- Top plate of a bracket that carries a swivelling gripper head on a lifting carriage.
- Datum: the swivel's axis; x right, y forward; the plate's top is level with the hub's top.
- Hub: a round steel boss, 100 across and 125 tall, on the axis.
- Back plate: upright, 129 wide, its front face at y = −167. Deck and hub become one piece with it.
- Two lower ribs, centred 49 and 93 below the deck, share the load.
- Load: up to 1.05 kN·m at the back plate tips the hub forward, which pulls on this plate.
- Clamp: a hand lever with an M10 stud at x = 80, y = 0. It locks the head, and is its stop at each end of the turn. The stud reaches 11.5 below the plate's top.
- The front of the hub should stay free.
- Above: the head's table turns 2 mm over the plate and the hub.
- 20 a year.

Two jobs meet here: a tension plate for the bracket and a seat for the clamp. If the lowest rib takes all the push, the tipping moment pulls the deck with 1.05 / 0.093 = 11.3 kN. Over its 124 × 12.7 root that is only 7 MPa, so strength does not set the thickness. The clamp does: 12.7 mm gives the M10 stud its full 11.5 of thread without a nut underneath.

The plate is laser-cut from S355 and welded to hub and back plate. It wraps the rear of the hub in a round cut-out, which gives a long curved weld where the pull goes over. The head's table turns 2 mm above this seam, so the cut-out's top edge is bevelled by 5 mm before welding and the bead is ground flush. In front the hub stays bare.

On the right an ear reaches to x = 98, so 18 mm of plate lies outside the stud's centre. Radii of 20 and 15 soften its corners. The left side simply ends at the hub, as nothing is clamped there.

The part in build123d (millimetres):

```python
"""Hub deck. The origin is on the swivel's axis, at the plate's underside."""

from build123d import *

T12 = 12.7
MAST_SIZE = 110
MAST_Y = 85
MAST_FRONT = MAST_Y + MAST_SIZE / 2
RAIL_H = 30
RAIL_SEAT = 1  # how deep the carriage's rails are let into the mast
RAIL_Y = MAST_FRONT - RAIL_SEAT
FACE_Y = RAIL_Y + RAIL_H
FACE_T = 14
HUB_PLATE_T = 12
SWIVEL_Y = 362
HUB_D = 100
RIB_L = SWIVEL_Y - FACE_Y - FACE_T - HUB_PLATE_T
RIB_ROOT = 62
SWIVEL_CLAMP_R = 80


def outline(corners):
    """A sketch through corners (x, y) or (x, y, radius)."""
    turn = sum(a[0] * b[1] - a[1] * b[0] for a, b in zip(corners, corners[1:] + corners[:1]))
    with BuildSketch() as sketch:
        Polygon(*[c[:2] for c in (corners if turn > 0 else corners[::-1])], align=None)
        for x, y, radius in (c for c in corners if len(c) == 3):
            fillet(sketch.vertices().sort_by_distance((x, y, 0))[0], radius)
    return sketch.sketch


with BuildPart() as deck:
    extrude(outline([(-RIB_ROOT, -RIB_L), (RIB_ROOT, -RIB_L), (RIB_ROOT, -50, 20), (SWIVEL_CLAMP_R + 18, -20, 15), (SWIVEL_CLAMP_R + 18, 20, 15), (0, 20), (0, -20), (-HUB_D / 2 - 2, -20)]), T12)
    Hole(HUB_D / 2)
    with Locations((SWIVEL_CLAMP_R, 0)):
        Hole(10 / 2)  # tapped M10

result = deck.part
```
